- Seals the removable cover of a suction duct in a small cleaning robot, against 2.8 kPa of vacuum.
- Datum: the duct's centre. The wall's centre line has straight sides at y = ±27.5. Its ends are arcs of 34 mm radius about x = ±74, curving in toward the centre, with 4 mm corners.
- The wall's top is flat and 1.7 mm thick.
- Four screw posts at (±30, ±30.7) join the wall. Each has a shoulder 6.8 mm across, level with the wall's top, and a 4.8 mm stop that holds the cover 0.6 mm above it.
- Four bosses under the cover, 6.6 mm across at (±39.4, ±18.4), hang down inside the wall.
- Damp air passes inside. The cover may be taken off for service.
- 100,000 a year.

The stops fix the gap at 0.6 mm, so the gasket only has to fill it. Closed-cell foam 1 mm thick is squeezed by 40%. That takes up uneven mouldings without bowing the cover, and closed cells keep air and damp from passing through.

The band is 3.2 mm wide on a 1.7 mm wall, so it overlaps by about 0.7 mm each side. It clears the cover's bosses by 0.3 mm. At the posts it widens into ears 11.6 mm across. Their 5.2 mm holes clear the stops by 0.2 mm all round and leave the same 3.2 mm of foam, so the foam has no thin place. But 0.2 mm is too little: the cover can shift by 0.15 mm on its screws, which are 2.9 mm in 3.2 mm holes, and a steel-rule die cuts foam to about ±0.25 mm. Further off, a stop nips the foam and holds the cover up. So the holes must grow to 6 mm, which is `STOP_R + 0.6` in the program. They then clear the stops by 0.6 mm, of which 0.2 mm is left for placing. At the holes 2.8 mm of foam remains, and about 1 mm of it still lies on the wall. The gasket is laid on the cover in a jig, whose pins centre its four holes on the cover's screw holes.

It is one flat closed loop, cut in one stroke on a steel-rule die. An adhesive back holds it to the cover during assembly.

The part in CadQuery (millimetres):

```python
"""Duct gasket."""

import math
import cadquery as cq

PAD_X = 74                      # centre of each end's arc, from the duct's centre
DUCT_HALF, DUCT_END_R, DUCT_CORNER = 27.5, 34, 4        # on the wall's middle line: half width, radius of the end arcs, radius of the corners
GASKET_T = 1
GASKET_W = 3.2
GASKET_EAR_R = 5.8
STOP_R = 2.4
COVER_SCREWS = [(30, 30.7), (30, -30.7)]


def both(points):
    """The points, and the same again half a turn round the duct's centre."""
    return [*points, *((-x, -y) for x, y in points)]


def duct_outline(grow):
    """The middle line of the duct's wall, moved out by grow."""
    y = DUCT_HALF - DUCT_CORNER
    x = PAD_X - math.sqrt((DUCT_END_R + DUCT_CORNER) ** 2 - y ** 2)
    r = DUCT_CORNER + grow
    t = r / (DUCT_END_R + DUCT_CORNER)
    bend_x, bend_y = x + (PAD_X - x) * t, y * (1 - t)
    end_x = PAD_X - DUCT_END_R + grow
    return (
        cq.Workplane("XY")
        .moveTo(x, -y - r)
        .threePointArc((x + r, -y), (bend_x, -bend_y))
        .threePointArc((end_x, 0), (bend_x, bend_y))
        .threePointArc((x + r, y), (x, y + r))
        .lineTo(-x, y + r)
        .threePointArc((-x - r, y), (-bend_x, bend_y))
        .threePointArc((-end_x, 0), (-bend_x, -bend_y))
        .threePointArc((-x - r, -y), (-x, -y - r))
        .close()
    )


screws = cq.Workplane("XY").pushPoints(both(COVER_SCREWS))

gasket = (
    duct_outline(GASKET_W / 2).extrude(GASKET_T)
    .cut(duct_outline(-GASKET_W / 2).extrude(GASKET_T))
    .union(screws.circle(GASKET_EAR_R).extrude(GASKET_T))
    .cut(screws.circle(STOP_R + 0.2).extrude(GASKET_T))
)

result = gasket
```
